Two nuts squeeze an 8 mm thick aluminium arm from above and below and so hold a threaded stud upright. The same nut serves both places, 4,000 a year. Each gets a plastic grip moulded round it, 27 mm across or more.

From the arm's face outwards:
- Stud: M10 x 1.
- Arm: 10.05 mm bore, countersunk 90 degrees to 13.2 mm on both faces. The nut must centre itself there and must not bottom on the flat.
- The lower nut stops on a shoulder of the stud, 8.2 mm from the arm's face.

The upper nut carries up to 100 N when somebody leans on it, and the lower one takes 35 N of recoil, many times a second. It is turned by hand, often, with little grease. The grip must neither spin nor pull off.

Free-cutting brass runs well on a steel stud with little grease, and a 14 mm hexagon bar brings the flats that stop the grip from spinning. A round waist of 13 mm, 2 mm wide at mid-height, lets the plastic lock in and stops it from pulling off.

The nose is a 90 degree cone, 13.6 mm at its base and 1.4 mm high. In the arm's 13.2 mm countersink it seats with the flat still 0.2 mm clear, so the cone alone centres the stud. The hexagon is 8 mm long, which with that gap meets the stud's shoulder at 8.2 mm.

The thread runs through cone and hexagon, 9.4 mm in all, and 100 N is little for it. Cone and thread are cut in one chucking. If they ran out of true, the nut would lean the stud each time it was tightened.

The model, in FreeCAD:

```python
"""Thread insert. z = 0 is the hexagon's flat at the cone's base, 0.2 mm off the arm's face once seated; z points away from the arm."""

import math

import FreeCAD as App
import Part
from FreeCAD import Vector

STUD_D = 10
RING_H = 8
INSERT_AF, INSERT_WAIST, INSERT_GROOVE = 14, 13, 2
CONE_D = 13.6
CONE_H = 1.4


def insert_blank():
    corner_r = INSERT_AF / 2 / math.cos(math.radians(30))
    points = [
        Vector(corner_r * math.cos(math.radians(a)), corner_r * math.sin(math.radians(a)), 0)
        for a in range(0, 360, 60)
    ]
    hexagon = Part.Face(Part.makePolygon(points + points[:1]))
    blank = hexagon.extrude(Vector(0, 0, RING_H))

    groove_base = Vector(0, 0, RING_H / 2 - INSERT_GROOVE / 2)
    groove = Part.makeCylinder(INSERT_AF, INSERT_GROOVE, groove_base).cut(
        Part.makeCylinder(INSERT_WAIST / 2, INSERT_GROOVE, groove_base)
    )
    return blank.cut(groove)


cone = Part.makeCone(CONE_D / 2 - CONE_H, CONE_D / 2, CONE_H, Vector(0, 0, -CONE_H))
hole = Part.makeCylinder(STUD_D / 2, RING_H + CONE_H + 2, Vector(0, 0, -CONE_H - 1))

result = insert_blank().fuse(cone).cut(hole).removeSplitter()
Part.show(result)
```
